When a robot's waist runs past its limits, something solid has to end the turn. This post is that something.

It stands on the base, its axis 360 from the waist axis, in a bored socket of ø36, 56 deep, with an M8 thread in the floor. Measured from the socket's mouth, the dog's ø40 polyurethane buffer meets it 43 up, from either side. A pointer finger on the turntable sweeps past 53 to 63 up, out to a radius of 335.

A stalled drive presses with 13 kN. A crash at full speed may reach an estimated 85 kN. The post may then be replaced, but it must not break off, because people stand behind the fence. It must come out with hand tools. One per robot, 300 a year.

The post is a cantilever, and its weakest section is the spigot at the socket's mouth: ø35.9 with a 9 mm hole, a section modulus of 4,520 mm³. A stalled drive gives 13,000 × 43 / 4,520 = 124 MPa. The crash gives about 810 MPa, which could break plain carbon steel. So I use 42CrMo4, hardened and tempered. At this thickness it yields at about 650 MPa, so the post may bend, but its tensile strength is at least 900.

The corner between spigot and shoulder lies just where the stress peaks. Left sharp, it could crack in hardening or start a break in a crash, so it has a radius of 0.5; the socket's mouth has a 0.5 chamfer, which clears it.

The spigot is 55 long and takes the blow in the socket. The M8 screw through the middle only keeps the post from lifting. Its head is sunk 10 into the top, and once it is out the post can be drawn.

Above the socket the post is ø42. That gives a shoulder to sit on and keeps it 4 mm outside the finger's path. It stands 52 high, 9 above the buffer's centre.

Everything is round, so it is turned and drilled from both ends, then hardened, tempered and painted. The spigot and the shoulder's underside are masked: the spigot has only 0.05 a side in its socket, and a coat of paint would fill that.

The part in OpenSCAD (millimetres):

```openscad
// Stop post.

$fn = 96;

POST_SPIGOT = [36, 55];
CLEAR = 9;         // M8
COUNTERBORE = 15;  // M8
SUNK = 10;

STOP_POST = [42, 52];

eps = 0.5;

// Hardened and tempered. Its spigot takes the blow in the base's socket; the screw only keeps it there.
module post_profile() {
    r = STOP_POST[0] / 2;
    top = STOP_POST[1];
    spigot = (POST_SPIGOT[0] - 0.1) / 2;
    low = -POST_SPIGOT[1];
    fillet = 0.5;  // the radius under the shoulder clears the socket's chamfer

    polygon(concat(
        [[0, low], [spigot - 1, low], [spigot, low + 1]],
        [for (a = [180:-15:90]) [spigot + fillet + fillet * cos(a), -fillet + fillet * sin(a)]],
        [[r, 0], [r, top - 2], [r - 2, top], [0, top]]
    ));
}

module stop_post_hole() {
    translate([0, 0, -POST_SPIGOT[1] - eps])
        cylinder(d = CLEAR, h = POST_SPIGOT[1] + STOP_POST[1] + 2 * eps);
    translate([0, 0, STOP_POST[1] - SUNK])
        cylinder(d = COUNTERBORE, h = SUNK + eps);
}

difference() {
    rotate_extrude() post_profile();
    stop_post_hole();
}
```
